Two links hold the rear of a robot's brush head, one on each side, and each needs a fixed pivot on which it swings through 52°. From the head's middle plane, the acetal housing offers a round seat of 20 mm at 30 mm with a brass insert in its centre, 10 mm across and threaded M6; the link lies from 49 to 57 mm and carries a dry plastic bush of 12 mm bore, whose 1 mm flange covers the link's inner face, and a 20 mm cap with a countersunk M6 screw closes the outside. The link pulls with up to about 120 N in fine dust, and 120 pivots are needed a year.

A plastic bush wants a smooth, hard pin, and the acetal seat wants a wide foot. One turned piece of anodised aluminium 6061 gives both.

The foot is 19.9 mm across, fills the seat and runs out to 47.85 mm. That leaves 0.15 mm to the bush's flange. The journal is 11.94 mm and ends at 57.15 mm, 0.15 mm past the link. The cap therefore clamps on the post and not on the link, which stays free to swing however hard the screw is tightened.

A 6.6 mm hole runs through for the M6 screw, which pulls cap, post and housing together.

The journal is weakest at its shoulder. There 120 N at 5.15 mm bend a section of 151 mm³, which makes 4 MPa. The diameter follows from the bush and the screw inside it, not from strength.

CAD program (CadQuery, mm):

```python
"""Upper post."""

import cadquery as cq

CLEAR = {2: 2.4, 3: 3.4, 4: 4.5, 5: 5.5, 6: 6.6}
LEAD = 0.5
LINK_T = 8
LINK_Y = 49
POST_D = 20
JOURNAL_D = 12
BUSH_FLANGE_T = 1
END_PLAY = 0.15
UPPER_SEAT = 30


def round_body(outside, inside):
    """The section between an outside and an inside outline, both running up z, revolved."""
    return (
        cq.Workplane("XZ")
        .polyline(outside + inside[::-1])
        .close()
        .revolve(360, (0, 0), (0, 1))
    )


POST_END = LINK_Y + LINK_T + END_PLAY


def post_outline(seat):
    shoulder, journal = LINK_Y - BUSH_FLANGE_T - END_PLAY, JOURNAL_D / 2 - 0.03
    outside = [
        (POST_D / 2 - LEAD, seat),
        (POST_D / 2 - 0.05, seat + LEAD),
        (POST_D / 2 - 0.05, shoulder - LEAD),
        (POST_D / 2 - LEAD, shoulder),
        (journal, shoulder),
        (journal, POST_END - LEAD),
        (journal - LEAD, POST_END),
    ]
    inside = [(CLEAR[6] / 2, seat), (CLEAR[6] / 2, POST_END)]
    return outside, inside


seat = UPPER_SEAT

post = round_body(*post_outline(seat))

result = post
```
